A stepping machine's lower leg is a steel tube that comes down outside the patient's foot. Under the foot, a bracket has to reach inward from it and carry the footplate.

The datum is the tube's axis at its lower end, with X forward and Y inward. The tube is 25.4 along X and 38.1 along Y, and stands on the bracket's top face. The footplate lies on the same face, from Y = 66 to 182. Four M6 screws hold it from above, at X = -8 and 52, Y = 88 and 160. Nothing may show beyond its inner edge.

Design for 1,000 N straight down at X = 60, Y = 124. The bracket swings with the leg and hangs close to the floor, so keep it light and thin. We need 500 a year.

I use one flat plate, because ribs would hang down toward the floor. It bends most at the tube's inner face, 105 mm from the load: 105 N m. There the plate is about 82 wide, and at 9.53 thick this bending alone gives 85 MPa. A 6.35 plate would see more than twice that, and the stress gathers where the narrow tube stands. So I keep 9.53, in S355.

The plate is 90 wide under the foot, which takes in all four screws. It tapers outward past the tube and ends 6 mm beyond it, with room for a weld. Its inner end stops 12 short of the footplate's edge.

Between the screws little load passes, so a 36 by 76 window with R15 corners saves 0.19 kg on a moving leg. The outline is laser-cut. The M6 holes are tapped straight into the plate, and its thickness gives them ample thread.

CAD program (OpenSCAD, mm):

```openscad
/* Foot bracket. Here Y runs outward from the machine's middle, so the tube's axis stands at Y = 292, and Z = 0 lies halfway through the plate. */

$fn = 96;

COUPLER_T = 9.53;
LEG_Y = 292;  // middle plane of each leg
LOWER_W = 38.1;
FOOT_Y = 168;
FOOT_BRACKET = [-24, 66, 122];  // rear, front, inner end
FOOT_BRACKET_T = COUPLER_T;
FOOT_WINDOW_X = 22;
FOOT_WINDOW = [36, 76, 15];  // the window lies under the footplate, between its screws
FOOT_SCREWS = [for (x = [-8, 52], y = [-36, 36]) [x, y]];
FOOT_SCREW_D = 6;  // threads are plain at their major diameter

rear = FOOT_BRACKET[0];
front = FOOT_BRACKET[1];
inner = FOOT_BRACKET[2];
outer = LEG_Y + LOWER_W / 2 + 6;

function xy(p) = [p[0], p[1]];
function unit(v) = v / norm(v);

// The arc that rounds corner p, between its neighbours a and b.
function corner(a, p, b, r, steps = 24) =
    let (
        u = unit(a - p),
        v = unit(b - p),
        centre = p + r * (u + v) / abs(cross(u, v)),
        start = atan2(-u[1], -u[0]) - 90,
        turn = acos(-u * v)
    )
    [for (i = [0 : steps])
        let (angle = start + turn * i / steps)
        centre + r * [cos(angle), sin(angle)]];

// A convex, counterclockwise polygon with rounded corners; a third number is that corner's own radius.
module rounded(points, radius) {
    n = len(points);
    polygon([
        for (i = [0 : n - 1])
            let (p = points[i], r = len(p) > 2 ? p[2] : radius)
            each corner(xy(points[(i + n - 1) % n]), xy(p), xy(points[(i + 1) % n]), r)
    ]);
}

module rounded_rectangle(width, height, radius) {
    offset(r = radius)
        square([width - 2 * radius, height - 2 * radius], center = true);
}

linear_extrude(height = FOOT_BRACKET_T, center = true)
    difference() {
        rounded([[rear, inner], [front, inner], [front, LEG_Y - 30, 30], [-rear, outer], [rear, outer]], 6);

        translate([FOOT_WINDOW_X, FOOT_Y])
            rounded_rectangle(FOOT_WINDOW[0], FOOT_WINDOW[1], FOOT_WINDOW[2]);

        for (p = FOOT_SCREWS)
            translate([p[0], FOOT_Y + p[1]])
                circle(d = FOOT_SCREW_D);
    }
```
